- Holds the outer rail of a track pod at a fixed distance from the hull's side plate. Each robot has four, so 48 a year.
- Datum: middle of the screw pair on the side plate's outer face.
- Side plate: two M5 screws come through it, 15 mm apart horizontally.
- Rail: its inner face is parallel, 96 mm out, with the same pair of M5 screws, in line.
- Room: a track wheel turns 17 mm from the datum, measured horizontally along the robot. On the other side a battery tray comes within 15 mm, and the top of a roller post lies 9 mm below the datum.
- Load: 300 N up or down at the rail.
- Surroundings: inside the belt loop, with mud, water and grit.

Two parallel faces 96 mm apart, with screws arriving from both sides, call for a plain spacer bar threaded at each end. Flat bar isn't usually stocked in 28 × 18 mm, so 30 × 20 mm 6061-T6 is sawn and milled to size, ends included. Only the four M5 holes are added, with 14 mm of thread.

The 28 mm side lies horizontally. It surrounds the screws' 15 mm spacing and leaves 3 mm to the wheel and 1 mm to the tray. Two screws at each end keep the bar from turning.

The load bends the bar over its 18 mm height, which reaches down to the post: 300 × 96 / 1,512 mm³ = 19 MPa. Strength would allow a thinner bar, but the joint faces would then give the screws less leverage against tilting.

The model, in build123d:

```python
"""Outrigger. Its origin is the middle of the bar, 48 mm out from the datum; x runs along the robot, y up, and z along the bar."""

from functools import cache
from math import acos, sin, tan
from build123d import *

PITCH = {2.5: 0.45, 3: 0.5, 4: 0.7, 5: 0.8, 6: 1, 8: 1.25, 12: 1.5, 16: 1.5, 24: 1.5}  # from 12 on they are gland threads
SIDES = (-1, 1)
TUB_Y = 132
SIDE_T = 10
HULL_Y = TUB_Y + SIDE_T
RAIL_Y = 238
OUTRIGGER_BOLT = 7.5
POD_W = RAIL_Y - HULL_Y
X, Y, Z = Vector(1, 0, 0), Vector(0, 1, 0), Vector(0, 0, 1)


def facing(at, way, x=None):
    """A place whose z points along way."""
    return Location(Plane(at, x_dir=x or (Y if abs(Vector(way).X) > 0.9 else X), z_dir=way))


def face_at(way, level, points):
    """Places on the plane across the axis of way at that level; each point gives the other two coordinates."""
    axis = [abs(v) for v in way].index(1)
    return [facing((*p[:axis], level, *p[axis:]), way) for p in points]


def outline(*corners):
    """A polygon through corners (x, y), or (x, y, radius) where they are rounded."""
    turns = []
    for before, here, after in zip(corners[-1:] + corners[:-1], corners, corners[1:] + corners[:1]):
        p = Vector(*here[:2])
        u, v = ((Vector(*q[:2]) - p).normalized() for q in (before, after))
        r, half = sum(here[2:]), acos(max(-1, u.dot(v))) / 2
        turns.append((p + u * r / tan(half), p + (u + v).normalized() * (r / sin(half) - r), p + v * r / tan(half)) if r else (p,))
    edges = [Edge.make_three_point_arc(*t) for t in turns if len(t) == 3]
    edges += [Edge.make_line(a[-1], b[0]) for a, b in zip(turns, turns[1:] + turns[:1]) if (a[-1] - b[0]).length > 1e-6]
    face = Face(Wire(edges))
    return face if face.normal_at().Z > 0 else -face


def oblong(x0, x1, y0, y1, r=0):
    return outline((x0, y0, r), (x1, y0, r), (x1, y1, r), (x0, y1, r))


def slab(face, z0, z1, plane=Plane.XY, mode=Mode.ADD):
    """Extrudes a sketch between two levels of a plane."""
    extrude(plane.offset(z0).location * face, amount=z1 - z0, dir=plane.z_dir, mode=mode)


def sink(places, *profile):
    """Cuts a hole of that (diameter, depth) profile down from each place."""
    section = outline((0, 0), *((d / 2, -depth) for d, depth in profile), (0, -profile[-1][1]))
    with Locations(*places):
        add(Solid.revolve(Plane.XZ.location * section, 360, Axis.Z), mode=Mode.SUBTRACT)


def tapped(places, m, depth):
    """Blind threads; the tap drill goes three pitches further."""
    sink(places, (m, 0), (m, depth), (m - PITCH[m], depth), (m - PITCH[m], depth + 3 * PITCH[m]))


@cache
def make_outrigger():
    with BuildPart() as bar:
        slab(oblong(-14, 14, -9, 9), -POD_W / 2, POD_W / 2)
        for s in SIDES:
            tapped(face_at(Z * s, s * POD_W / 2, [(k * OUTRIGGER_BOLT, 0) for k in SIDES]), 5, 14)
    return bar.part


result = make_outrigger()
```
